A worm turns this disc half a turn, and the disc drives a slider 4.8 mm out and back, pushing it both ways. One per servo, 10,000 a year.

Datum: disc axis, z = 0 at the worm's axis.
- Brass worm: two starts, right-handed, module 0.3, pitch diameter 2.6, 10.95 mm from the axis and square to it; reduction 31:1.
- Slider: guided on a line through the axis; round noses of 1.2 mm radius, tips 12.25 apart, 1 mm thick, underside at z = 1.25. It leaves a 3 mm circle round the axis free.
- Bearings: 3.0 bore from z = -0.55 to 0.25; 1.5 bore from 2.4 to 3.6.
- Window above: 19 mm across from z = 1.1 up; the room below that, for the teeth, is over 20 mm across.
- Sensor below: 2.0 mm D-hole, flat 0.5 from its axis, z = -2.3 to -0.9, to be turned without play.
- Posts 1.4 mm wide, centred 7.3 mm out and reaching z = 0.25, stop it 5° past each end.
- Torque 6 mN·m, about 19 when stalled.

I cut the cam as a recess whose wall runs from 3.8 to 8.6 mm from the axis. The path that it gives the noses' centres measures 10 mm through the axis in every direction, 0.15 more than their spacing, so it always holds both and no spring is needed. The body is 18.2 mm across and clears the window. That leaves under 0.5 mm of wall at the widest point, the thinnest wall on the part.

Acetal runs well on brass and in plain bearings. Recess, spindle and stub are moulded in one. The 62 teeth are hobbed into a plain rim afterwards, since their 13.3° helix would lock in a straight-drawing mould.

The journal is 2.92 mm and the pivot 1.42, each with 0.08 of play, one on each side of the cam. The underside is cored to a 0.8 mm web, with a crescent taken out of the thick side and a lug left standing to meet the posts. A rib on the D-shaped stub crushes by 0.04 mm and presses its flat against the sensor's.

The model, in CadQuery:

```python
"""Cam disc."""

import math
import cadquery as cq

DRAFT = 1
ROOT_R = 0.2  # inside corners of the mouldings
PLATE_T = 2.4
MODULE, PRESSURE_ANGLE, BACKLASH = 0.3, 20, 0.015  # the backlash comes off each member's teeth
ADDENDUM, DEDENDUM = MODULE, 1.25 * MODULE
CROSS_WORM_D = 2.6
CROSS_WORM_STARTS = 2
DISC_TEETH, DISC_FACE = 62, 1.4
DISC_HELIX = math.degrees(math.asin(CROSS_WORM_STARTS * MODULE / CROSS_WORM_D))
DISC_PITCH_R = DISC_TEETH * MODULE / math.cos(math.radians(DISC_HELIX)) / 2
TIP_CHAMFER = 0.1
STROKE = 4.5
JOURNAL_PLAY = 0.08
GUIDE_PLAY = 0.1
STROKE_RESERVE = 0.3  # covers the cam's and the journals' play; the controller's limits trim the rest
THROW = (STROKE + STROKE_RESERVE) / 2
CAM_MEAN_R, CAM_DEPTH = 6.2, 1
DISC_R, DISC_TOP, DISC_EDGE_R = 9.1, 2.2, 0.15
HUB_D, PIVOT_BORE = 2.6, 1.5
WEB_T, SKIRT_R = 0.8, 8.25
CORE_R, CORE_TIP_R = 7.6, 0.5  # crescent that cores out the thick side
THRUST_D, THRUST_Z, JOURNAL_BORE, HUB_GAP = 4.6, 0.3, 3, 0.15  # leaves the disc 0.2 of end play
STUB_D, STUB_FLAT, STUB_END, STUB_PLAY = 2, 0.5, -2, 0.05
STUB_RIB_R, STUB_RIB_CRUSH = 0.2, 0.04  # a crush rib presses the stub's flat on the sensor's, so that they turn without play
STOP_D = 1.4
STOP_LUG_R = 7.7
AXIAL_PLAY, LEAD_IN = 0.1, 0.3
SLOT_W = 2.5
NOSE_R = (SLOT_W - GUIDE_PLAY) / 2
BRIDGE_T = 1.2
FLOOR_T = 0.8
DECK_TOP = 0.25


def level(z):
    return cq.Workplane("XY", origin=(0, 0, z))


def polar(r, degrees):
    return r * math.cos(math.radians(degrees)), r * math.sin(math.radians(degrees))


def helical_teeth(teeth, pitch_r, helix, width):
    """A right-handed involute gear about Z, centred on z = 0, where a tooth points along X."""
    pressure = math.atan(math.tan(math.radians(PRESSURE_ANGLE)) / math.cos(math.radians(helix)))
    base_r, root_r, tip_r = pitch_r * math.cos(pressure), pitch_r - DEDENDUM, pitch_r + ADDENDUM

    def half_tooth(r):
        roll = math.acos(min(base_r / r, 1))
        return math.degrees(math.pi / 2 / teeth - BACKLASH / 2 / pitch_r + math.tan(pressure) - pressure - math.tan(roll) + roll)

    section = cq.Workplane("XY").moveTo(*polar(root_r, -half_tooth(root_r)))
    for k in range(teeth):
        at, after = k * 360 / teeth, (k + 1) * 360 / teeth
        section = (
            section
            .threePointArc(polar(pitch_r, at - half_tooth(pitch_r)), polar(tip_r, at - half_tooth(tip_r)))
            .threePointArc(polar(tip_r, at), polar(tip_r, at + half_tooth(tip_r)))
            .threePointArc(polar(pitch_r, at + half_tooth(pitch_r)), polar(root_r, at + half_tooth(root_r)))
            .threePointArc(polar(root_r, (at + after) / 2), polar(root_r, after - half_tooth(root_r)))
        )
    wire = section.close().val()
    twist = math.degrees(math.tan(math.radians(helix)) / pitch_r)
    gear = cq.Solid.makeLoft(
        [wire.moved(cq.Location(cq.Vector(0, 0, z), cq.Vector(0, 0, 1), twist * z)) for z in (-width / 2, 0, width / 2)]
    )
    return cq.Workplane(obj=gear)


def cam_wall():
    """The recess: the path of a nose's centre, equally wide in every direction, grown by the nose's radius."""
    points = []
    for angle in range(0, 360, 10):
        r, slope = CAM_MEAN_R - NOSE_R + polar(THROW, angle)[0], polar(THROW, angle)[1]
        x, y = polar(r, angle)
        dx, dy = polar(NOSE_R, angle + math.degrees(math.atan2(slope, r)))
        points.append((x + dx, y + dy))
    return points


hobbed = True

floor = DISC_TOP - CAM_DEPTH
web_under = floor - WEB_T
journal_end = DECK_TOP - FLOOR_T

if hobbed:
    disc = helical_teeth(DISC_TEETH, DISC_PITCH_R, DISC_HELIX, DISC_FACE)
else:
    disc = level(-DISC_FACE / 2).circle(DISC_PITCH_R + ADDENDUM).extrude(DISC_FACE)
disc = disc.union(
    level(DISC_FACE / 2)
    .circle(DISC_R)
    .extrude(DISC_TOP - DISC_FACE / 2, taper=DRAFT)
    .faces(">Z").edges().fillet(DISC_EDGE_R)
)
recess = level(floor).spline(cam_wall(), periodic=True, makeWire=True).extrude(2 * CAM_DEPTH)
disc = disc.cut(recess).faces(">Z").edges("%BSPLINE").chamfer(TIP_CHAMFER)

# Cored out from below, with the stop lug left standing
stop_lug = (
    level(-DISC_FACE / 2)
    .center(SKIRT_R, 0)
    .slot2D(2 * (SKIRT_R - STOP_LUG_R) + STOP_D, STOP_D)
    .extrude(web_under + DISC_FACE / 2)
)
core = (
    level(-DISC_FACE / 2)
    .circle(SKIRT_R)
    .extrude(web_under + DISC_FACE / 2)
    .cut(stop_lug)
    .faces(">Z").edges().fillet(ROOT_R)
)
crescent = (
    cq.Sketch()
    .circle(SKIRT_R - 1.5 * ROOT_R)
    .push([(THROW, 0)])
    .circle(CORE_R, mode="s")
    .reset()
    .vertices()
    .fillet(CORE_TIP_R)
    .reset()
)
thick_side = (
    level(web_under)
    .placeSketch(crescent)
    .extrude(DISC_TOP - WEB_T - web_under, taper=DRAFT)
    .faces(">Z").edges().fillet(ROOT_R)
)
disc = disc.cut(core).cut(thick_side)

# Spindle: journal, thrust shoulder, hub and pivot
journal_r, pivot_r, tip = (JOURNAL_BORE - JOURNAL_PLAY) / 2, (PIVOT_BORE - JOURNAL_PLAY) / 2, LEAD_IN / 2
hub_top, pivot_top = PLATE_T - HUB_GAP, PLATE_T + BRIDGE_T - 2 * AXIAL_PLAY
spindle = (
    cq.Workplane("XZ")
    .polyline([
        (0, journal_end), (journal_r - tip, journal_end), (journal_r, journal_end + tip), (journal_r, THRUST_Z),
        (THRUST_D / 2, THRUST_Z), (THRUST_D / 2, floor), (HUB_D / 2, floor), (HUB_D / 2, hub_top), (pivot_r, hub_top),
        (pivot_r, pivot_top - tip), (pivot_r - tip, pivot_top), (0, pivot_top),
    ])
    .close()
    .revolve(360, (0, 0, 0), (0, 1, 0))
)

# D-shaped stub that turns the sensor, and its crush rib, which tapers out toward the tip
stub_r = (STUB_D - STUB_PLAY) / 2
half_flat = math.sqrt(stub_r**2 - STUB_FLAT**2)
stub = (
    level(STUB_END)
    .moveTo(STUB_FLAT, -half_flat)
    .lineTo(STUB_FLAT, half_flat)
    .threePointArc((-stub_r, 0), (STUB_FLAT, -half_flat))
    .close()
    .extrude(journal_end - STUB_END)
    .faces("<Z").edges().chamfer(LEAD_IN)
)
rib = (
    level(journal_end)
    .center(STUB_RIB_R - STUB_D / 2 - STUB_RIB_CRUSH, 0)
    .circle(STUB_RIB_R)
    .extrude(STUB_END + LEAD_IN - journal_end)
    .faces("<Z").edges().chamfer(TIP_CHAMFER)
)

result = disc.union(spindle).union(stub).union(rib)
```
